- Seats the last part of a linear guide rail on a welded steel beam, and holds it straight.
- Rail: 28 mm wide, with M8 screws every 80 mm. Measured from the rail's middle, this part serves the screws from 80 to 1,680 mm. The rail ends at 1,720 mm.
- Another seat already covers the rail up to 40 mm from its middle, and this one continues it.
- The screws reach 11 mm below the rail.
- Beam top: 8 mm wall, not flat enough for a rail.
- Side load on the rail: up to 2 kN. The fitter must be able to align it without measuring.
- 120 pieces a year.

The beam's wall is too thin to mill flat, so the seat is a strip of S235 flat bar, welded on and milled afterwards. Welding distortion then goes into the chips.

It runs from 40 to 1,720 mm, 1,680 mm long. The joint falls halfway between two screws, so no thread sits at a butt end. The finished seat is 12 mm thick, which gives the 11 mm of screw its full thread. There are 21 tapped M8 holes.

For alignment one edge stands up as a shoulder, 4 mm wide and 3 mm high. The fitter presses the rail against it and tightens. The shoulder also backs the rail against side load in that direction; the screws' clamping holds it the other way. The total width is 35 mm: 4 for the shoulder, 28 for the rail and 3 spare.

The part in CadQuery (millimetres):

```python
"""Short rail pad."""

import cadquery as cq

PAD_T = 12
X_PAD_W = 35
DATUM_W, DATUM_H = 4, 3  # the shoulder, which the rail lies against
X_GUIDE = dict(w=28, pitch=80, screw=8, hole=9, length=3440)
X_PAD_JOINT = X_GUIDE["pitch"] / 2


def rail_holes(guide):
    count = int((guide["length"] - 2 * guide["hole"]) // guide["pitch"]) + 1
    return [(k - (count - 1) / 2) * guide["pitch"] for k in range(count)]


start, end = X_PAD_JOINT, X_GUIDE["length"] / 2
length = end - start
datum = -X_GUIDE["w"] / 2
threads = [(x, 0) for x in rail_holes(X_GUIDE) if start < x < end]

corner = (start, datum - DATUM_W, 0)
shoulder = cq.Workplane("XY", origin=corner).box(
    length, DATUM_W, PAD_T + DATUM_H, centered=False
)

result = (
    cq.Workplane("XY", origin=corner)
    .box(length, X_PAD_W, PAD_T, centered=False)
    .union(shoulder)
    .faces("<Z")
    .workplane(origin=(0, 0, 0))
    .pushPoints(threads)
    .hole(X_GUIDE["screw"])
)
```
